Three legs of a toy robot hang by cloth hinges from a beam that runs along its side. The beam's upright web is 0.6 mm sheet, from 0.45 to 2.2 mm above the hinge line, where it folds away outward. The hinge cloths lie on the web's inner face at -37, 0 and +37 mm from the middle leg. They rise 3.5 mm above the line and are 13 mm wide, narrowing to 10 mm at the top. A part is needed to shut them in from inside, so that a leg's pull of up to 6.4 N, when it jams and the motor reaches its current limit, cannot peel them off. Between the front and middle legs the web reaches lower, folds again 3.7 mm below the line and comes back up inside as the crank tab, 1.2 mm clear of the web. A 3 mm rivet ties the two together at -16.5 mm, 0.7 mm below the line, and must pass through this part between them. One design must fit both sides of the robot, at 200,000 a year in total.

One long skin backs all three cloths, so there is a single piece to place and the web is stiffened between the legs. It is die-cut from 0.3 mm PET, 87.2 mm long, and bonded on. Having no folds, it can be turned over for the other side.

Along the beam it is as high as the web. At each leg it rises in a wave to 4.4 mm, because the cloth goes on to 3.5 mm where the web has already folded away. There the cover alone holds it. The wave follows the narrowing cloth and overlaps it at the sides and top.

The lower edge stays 0.45 mm above the hinge line, so the cloth can bend. Only between the front and middle legs does an ear reach below it, 6 to 7 mm wide, to take the rivet. It ends 0.2 mm short of the web's lower fold. The rivet does not clamp it: with the 0.1 mm bond layer the cover fills only 0.4 mm of the 1.2 mm between web and crank tab, so the bond alone holds it.

CAD program (FreeCAD, mm):

```python
"""Beam cover."""

import math
import FreeCAD as App
import Part
from FreeCAD import Vector

SKIN = 0.3
HINGE_GAP = 0.45  # from a hinge line to the skins
LIFT_LAP = 3.5
RIVET_HOLE = 3.0
HIP_PITCH = 37.0
LINK_SHOULDER = (7.5, 6.5)
BEAM_FOLD = 2.2
CRANK_TAB_FOLD, CRANK_TAB_RIVET = -3.7, (-16.5, -0.7)


def outline(corners):
    """A flat face through corners (x, y) or (x, y, corner radius)."""
    points = [Vector(c[0], c[1], 0) for c in corners]
    runs, edges = [], []
    for k, (corner, p) in enumerate(zip(corners, points)):
        r = corner[2] if len(corner) > 2 else 0
        if not r:
            runs.append((p,))
            continue
        back = (points[k - 1] - p).normalize()
        on = (points[(k + 1) % len(points)] - p).normalize()
        half = back.getAngle(on) / 2
        lead = r / math.tan(half)
        middle = p + (back + on).normalize() * (r / math.sin(half) - r)
        runs.append((p + back * lead, middle, p + on * lead))
    for run, following in zip(runs, runs[1:] + runs[:1]):
        if len(run) > 1:
            edges.append(Part.Arc(*run).toShape())
        edges.append(Part.LineSegment(run[-1], following[0]).toShape())
    return Part.Face(Part.Wire(edges))


def make_beam_cover():
    """The inner skin of a beam's web. It rises in a wave at each leg, and the crank tab's rivet goes through it."""
    half, end, x = LINK_SHOULDER[1] + 0.1, HIP_PITCH + LINK_SHOULDER[1] + 0.1, CRANK_TAB_RIVET[0]
    wave = ((half, BEAM_FOLD), (half - 2, LIFT_LAP + 0.9, 3), (2 - half, LIFT_LAP + 0.9, 3), (-half, BEAM_FOLD))
    ear = [(x - 3.5, HINGE_GAP), (x - 3, CRANK_TAB_FOLD + 0.2, 1.5), (x + 3, CRANK_TAB_FOLD + 0.2, 1.5), (x + 3.5, HINGE_GAP)]
    waves = [(hip + dx, *rest) for hip in (HIP_PITCH, 0, -HIP_PITCH) for dx, *rest in wave]
    plate = outline([(-end, HINGE_GAP), *ear, (end, HINGE_GAP), *waves]).extrude(Vector(0, 0, SKIN))
    rivet_hole = Part.makeCylinder(RIVET_HOLE / 2, SKIN + 2, Vector(*CRANK_TAB_RIVET, -1))
    return plate.cut(rivet_hole)


result = make_beam_cover()
Part.show(result)
```
